This ring locks a cable's head onto an ion gauge by a 45° hand turn, clockwise seen from the housing, stays where it is set, and carries the finger guard. In mm from the housing's front face toward the gauge, it turns on a 37 neck below a 41.4 flange (2.4 to 4.9), between two opposite housing pegs (15° wide, 37.4 to 45 across, 2.2 high); a soft gasket on the flange, 42.7 across and 4 high, must be squeezed 0.6 by the gauge's 41.3 skirt, whose two ears are 3 wide, 44.5 over, far faces 7 from the rim, 9.5° clockwise of the pegs; the guard has a 50.4 bore from 9.2, two keyways (4.2 wide, 52.3 across, 5.2 deep) and four sprung windows (5.4 x 3.7, from 13, centred 14.3 off-axis toward the keyways). Expect 5 N m or 100 N on the guard, 120 °C, V-0, a 65 mm circle and 3,000 a year.

I mould it in V-0 polycarbonate, which has little margin at 120 °C, so the loads need a hot test.

A 2 mm lip turns between housing and flange. Its two 60° gaps leave 45° of travel round the 15° pegs. At 5 N m each peg takes 5,000 / (2 × 20.6) = 121 N, or 16 MPa on 3.75 x 2 mm of lip.

The 40° bayonet lugs stand over those gaps, so the mould's core reaches their ramps. The ears pass a 0.3 mm hump onto a flat land at 15.3 mm. That puts the rim at 8.3 mm and squeezes the gasket by 0.6 mm. Four pads in the bore press on the gasket's side as a brake.

Outside, four lugs have sloped fronts for the guard's tabs to ride over and flat backs to hold them. Two keys, 4 mm wide and 1 mm high, take the twist. The grip is a serrated band 51.6 mm across; 8 mm wings on the 50 mm ring would reach 66 mm.

The part in CadQuery (millimetres):

```python
"""Lock ring."""

from math import acos, asin, cos, degrees, radians, sin, tan
import cadquery as cq

WALL, PLAY = 2, 0.2
DRAFT, FINE_DRAFT = 1, 0.5
FLANGE_D = 41.4
FLANGE_Z = 2.4
FLANGE_T = 2.5
NECK_D = 37
GASKET_L = 4
RING_D, RING_BORE, RING_L, BAND_L = 50, 45, 18, 9
TEETH, TOOTH_H = 84, 0.8
BAYONET_BORE, BAYONET_ARC, BAYONET_LEAD = 42.6, 40, 0.8
RAMP = [(12, 16.4), (-1, 15), (-2, 15.3), (-12, 15.3)]  # y, z: the gauge's ears ride down it, over a hump and onto a flat land
PADS, PAD_D = 4, 2.4
GAP_ARC = 60  # the lip's gaps take the stop pegs
LUG_AT, LUG_W, LUG_Z, LUG_L, LUG_H = 35, 5, 13, 3.5, 1.65
LUG_Y = RING_D / 2 * sin(radians(LUG_AT))
GUARD_D = 54.4
DOG_W, DOG_L, DOG_H = 4, 5, 1  # two keys take the locking twist past the tabs


def lean(height, angle=FINE_DRAFT):
    return height * tan(radians(angle))


def polar(radius, angle):
    return radius * cos(radians(angle)), radius * sin(radians(angle))


def turned(*profile):
    """A solid of revolution about z from (radius, z) corners."""
    return cq.Workplane("XZ").polyline(profile).close().revolve(360, (0, 0), (0, 1))


def sector(inner, outer, arc, at=0):
    """The outline of a sector of a ring, centred on the angle at."""
    start, end = at - arc / 2, at + arc / 2
    return (
        cq.Workplane("XY")
        .moveTo(*polar(outer, start))
        .threePointArc(polar(outer, at), polar(outer, end))
        .lineTo(*polar(inner, end))
        .threePointArc(polar(inner, at), polar(inner, start))
        .close()
    )


def ring_room():
    # The lip's bore and gaps, and the room behind the ramps of the bayonet lugs
    ramp = (
        cq.Workplane("YZ")
        .polyline([*RAMP, (RAMP[-1][0], 0), (RAMP[0][0], 0)])
        .close()
        .extrude(RING_D)
    )
    room = (
        sector(NECK_D / 2 - 1, RING_BORE / 2 + 0.35, GAP_ARC)
        .extrude(RING_L, taper=0.7)
        .intersect(ramp)
    )
    return room.union(room.rotate((0, 0, 0), (0, 0, 1), 180)).union(
        cq.Workplane("XY").circle(NECK_D / 2 + 0.25).extrude(FLANGE_Z - PLAY)
    )


r, lip, bore = RING_D / 2, FLANGE_Z - PLAY, RING_BORE / 2


def bore_outline(z):
    """The drafted bore at height z, with a step inwards at each bayonet lug."""
    inset = lean(RING_L - z)
    outer = bore + lean(RING_L - lip) - inset
    inner = BAYONET_BORE / 2 - inset
    a = BAYONET_ARC / 2 + degrees(asin(inset / outer))
    b = BAYONET_ARC / 2 + degrees(asin(inset / inner))
    return (
        cq.Workplane("XY", origin=(0, 0, z))
        .moveTo(*polar(outer, a))
        .threePointArc((0, outer), polar(outer, 180 - a))
        .lineTo(*polar(inner, 180 - b))
        .threePointArc((-inner, 0), polar(inner, 180 + b))
        .lineTo(*polar(outer, 180 + a))
        .threePointArc((0, -outer), polar(outer, -a))
        .lineTo(*polar(inner, -b))
        .threePointArc((inner, 0), polar(inner, b))
        .close()
        .val()
    )


lugs = (
    turned((r - 1, LUG_Z), (r + LUG_H, LUG_Z), (r + LUG_H, LUG_Z + LUG_L / 2), (r + 0.6, LUG_Z + LUG_L), (r - 1, LUG_Z + LUG_L))
    .intersect(sector(bore, r + WALL, 2 * degrees(acos((LUG_Y - LUG_W / 2) / r)), 90).extrude(RING_L))
    .intersect(cq.Workplane("XY").box(GUARD_D, 2 * LUG_Y + LUG_W, 2 * RING_L))
)

# Serrated grip
teeth = cq.Wire.makePolygon(
    [cq.Vector(*polar(r + high, (k + along) * 360 / TEETH), 0) for k in range(TEETH)
     for along, high in ((-0.4, 0.1), (-0.12, TOOTH_H), (0.12, TOOTH_H), (0.4, 0.1))],
    close=True,
)
foot = teeth.offset2D(-lean(BAND_L - PLAY), "intersection")[0]
ring = cq.Workplane(
    obj=cq.Solid.makeLoft([foot.translate(cq.Vector(0, 0, PLAY)), teeth.translate(cq.Vector(0, 0, BAND_L))])
)

# Seat, lugs and keys for the guard
ring = (
    ring.union(turned((0, BAND_L), (r, BAND_L), (r, RING_L - 0.5), (r - 0.5, RING_L), (0, RING_L)))
    .union(lugs)
    .union(lugs.rotate((0, 0, 0), (0, 0, 1), 180))
    .union(
        cq.Workplane("XY", origin=(0, 0, BAND_L))
        .rect(DOG_W, RING_D + 2 * DOG_H)
        .extrude(DOG_L, taper=DRAFT)
    )
)

# The bore leaves two bayonet lugs standing
ring = (
    ring.cut(cq.Workplane(obj=cq.Solid.makeLoft([bore_outline(lip), bore_outline(RING_L)])))
    .cut(ring_room())
    .cut(
        turned(
            (0, RING_L - 2 * BAYONET_LEAD),
            (BAYONET_BORE / 2 - BAYONET_LEAD, RING_L - 2 * BAYONET_LEAD),
            (BAYONET_BORE / 2 + BAYONET_LEAD, RING_L),
            (0, RING_L),
        )
    )
)

# Brake pads that press 0.5 into the stretched gasket
top = FLANGE_Z + FLANGE_T + GASKET_L
pad = turned((0, lip), (PAD_D / 2, lip), (PAD_D / 2 - lean(top - lip), top), (0.6, top + 1.5), (0, top + 1.5))
pads = (
    cq.Workplane("XY")
    .polarArray(FLANGE_D / 2 + PLAY + PAD_D / 2, 180 / PADS, 360, PADS)
    .eachpoint(lambda loc: pad.val().moved(loc))
)

result = ring.union(pads)
```
